Two toggle levers clamp a hand-pushed scanner onto a pipe. Each lever is a pair of these side plates, 24 mm apart inside. Datum: the lever's pivot, with x toward the hand's crossbar.

1. Pivot: a bronze bush, 7.92 mm across, at (0, 0).
2. Strut pin: held at (11, 12.5) by an M4 screw through each plate.
3. Crossbar: a spacer with 5.6 mm spigots, 1.8 mm long, at (200, 0).
4. When shut, the lever rests on a round spool 20 mm across, centred at (149, 25).
5. Each plate moves in a 3.5 mm space between fixed and swinging plates; its inner face lies 0.75 mm from the fixed one.
6. A hand may pull 100 N on the crossbar, square to the lever; the strut then carries 1.2 kN.

The lever hangs on the pipe, so keep it light. Outdoor use; 240 plates a year.

Thickness comes first: 0.75 mm of the 3.5 mm space is taken on one side, and a 2 mm plate leaves 0.75 mm on the other.

The spool's surface lies at y = 15, so the upper edge runs straight at that height and rests on it. With the lower edge at −6.5, the plate is 21.5 mm deep. Near x = 36, where that depth begins, the hand's 100 N puts 8.2 N m into each plate; over 2 × 21.5² / 6 = 154 mm³ that gives 53 MPa. Through the strut pin's hole it is about 60 MPa. Aluminium carries that easily at about a third of steel's weight. I choose 7075-T6, anodised.

Toward the crossbar the moment fades, so the plate tapers to a 6.5 mm radius round the hole. A boss of 6 mm radius surrounds the strut pin's screw.

The outline is flat and has no bends, so it is laser-cut. Two holes are then reamed: 8 mm to turn on the clamped bush and 5.7 mm for the crossbar's spigot. The strut pin's hole stays at 4.3 mm, clear of its M4 screw.

The model, in build123d:

```python
"""Lever plate. Origin: its pivot; x runs to the crossbar."""

from math import acos, atan2, cos, degrees, dist, radians, sin
from build123d import *

CLEAR = {2.5: 2.7, 3: 3.4, 4: 4.3, 5: 5.3}
PLATE_T = 2
LEVER_L = 200
LEVER_BOSS = 6.5
LEVER_BACK = 15
CRANK = (11, 12.5)  # the strut's pin on the lever, 27 degrees past centre when shut: it opens with 21 to 38 N at the crossbar
CRANK_BOSS = 6
SPOOL_ALONG = 149
PILOT_HOLE = 5.7
BUSH_HOLE = 8


def polar(r, angle, origin=(0, 0)):
    return origin[0] + r * cos(radians(angle)), origin[1] + r * sin(radians(angle))


def heading(a, b):
    return degrees(atan2(b[1] - a[1], b[0] - a[0]))


def belt(wheels):
    """The face inside a taut line that runs anticlockwise round circles (x, y, r); r < 0 is a hollow, 0 a corner."""
    runs = []
    for a, b in zip(wheels, wheels[1:] + wheels[:1]):
        normal = heading(a, b) - degrees(acos((a[2] - b[2]) / dist(a[:2], b[:2])))
        runs.append((polar(a[2], normal, a), polar(b[2], normal, b)))
    with BuildSketch() as face:
        with BuildLine():
            for wheel, (start, end), (_, before) in zip(wheels, runs, runs[-1:] + runs):
                if wheel[2]:
                    sense = 1 if wheel[2] > 0 else -1
                    sweep = sense * (heading(wheel, start) - heading(wheel, before)) % 360
                    ThreePointArc(before, polar(abs(wheel[2]), heading(wheel, before) + sense * sweep / 2, wheel), start)
                Line(start, end)
        make_face()
    return face.sketch


def link_plate(outline, holes, windows=()):
    with BuildPart() as plate:
        with BuildSketch():
            add(outline)
            for point, d in holes:
                with Locations(point):
                    Circle(d / 2, mode=Mode.SUBTRACT)
            for a, b, width in windows:
                with Locations(((a[0] + b[0]) / 2, (a[1] + b[1]) / 2)):
                    SlotCenterToCenter(dist(a, b), width, rotation=heading(a, b), mode=Mode.SUBTRACT)
        extrude(amount=PLATE_T)
    return plate.part


outline = belt([(0, 0, LEVER_BOSS), (LEVER_L, 0, LEVER_BOSS), (SPOOL_ALONG + 6, LEVER_BACK - 20, 20), (CRANK[0] + 25, LEVER_BACK + 40, -40), (*CRANK, CRANK_BOSS)])

result = link_plate(outline, [((0, 0), BUSH_HOLE), (CRANK, CLEAR[4]), ((LEVER_L, 0), PILOT_HOLE)])
```
